A bench instrument of up to 12 kg has a service hatch in its moulded base, 178 × 141 mm. Please design what closes it. The main circuit board must come out together with it.

Zero is the hatch's rear left corner, seen from behind. Screw bosses for 2.9 mm tapping screws stand at x -4 and 182, y 3, 69 and 135. The board sits on eight press-in standoffs, which need 4.2 mm holes, at x 5, 59, 113 and 167, y 35 and 123. A press-in M4 earth stud, 4 mm hole, goes at (141, 120). One of the instrument's four feet, 16 mm across and 6 mm high, is stuck on below at (9, 15); the base's underside is 7 mm above the bench. At the rear this underside ends 4.9 mm behind the hatch's edge, where the wall slopes up. Quantity: 1,500 a year.

The foot is 6 mm high and the gap to the bench 7 mm, so the plate lies under the base and is 1 mm thick. It is DC01 steel: soft enough for pressed-in standoffs and stud to grip, and conductive for the earth. Laser cutting gives the outline and all holes in one step without a tool, and zinc protects it.

The plate is 194 × 153 mm and reaches 8 mm past the hatch's edge at the sides and front, but only 4 mm at the rear. The base's underside is only 4.9 mm wide there, so a lap of 8 mm would stick out 3.1 mm, a steel edge where fingers go to lift the instrument. With 4 mm the edge stays 0.9 mm inside. On an uneven bench half of 12 kg, about 60 N, can push up through the foot. The foot is only 9 mm in from the hatch's edge, so this load goes into the lapped rim nearby and not into the middle of a thin sheet.

Six 3.4 mm holes clear the tapping screws with 0.5 mm to spare for the moulding's tolerance. There are no bends, and the corners have a 2 mm radius.

The part in OpenSCAD (millimetres):

```openscad
// Bottom plate. Shuts the hatch and carries the main board, which comes out with it on slack leads.
// x and y count from the instrument's origin: the brief's zero, the hatch's rear left corner, is at (-207, 35) here. z = 0 is the plate's underside.

$fn = 96;

eps = 0.01;
thickness = 1;
grow = 8;
rear_lap = 4;  // the base's underside is only 4.9 wide there
corner_r = 2;

hatch = [-207, -29, 35, 176];  // x0, x1, y0, y1
plate_earth = [-66, 155];
plate_screws = [for (x = [hatch[0] - 4, hatch[1] + 4], y = [38, 104, 170]) [x, y]];
board_screws = [for (x = [-202, -148, -94, -40], y = [70, 158]) [x, y]];

module block(x0, x1, y0, y1, z0, z1, r = 0, grow = 0) {
    translate([0, 0, z0])
        linear_extrude(z1 - z0)
            offset(r = r)
                offset(delta = grow - r)
                    translate([x0, y0])
                        square([x1 - x0, y1 - y0]);
}

module holes(places, d, z0, z1) {
    for (place = places)
        translate([place[0], place[1], z0 - eps])
            cylinder(d = d, h = z1 - z0 + 2 * eps);
}

difference() {
    block(hatch[0], hatch[1], hatch[2] + grow - rear_lap, hatch[3], 0, thickness, r = corner_r, grow = grow);
    holes(plate_screws, 3.4, 0, thickness);
    holes(board_screws, 4.2, 0, thickness);
    holes([plate_earth], 4, 0, thickness);
}
```
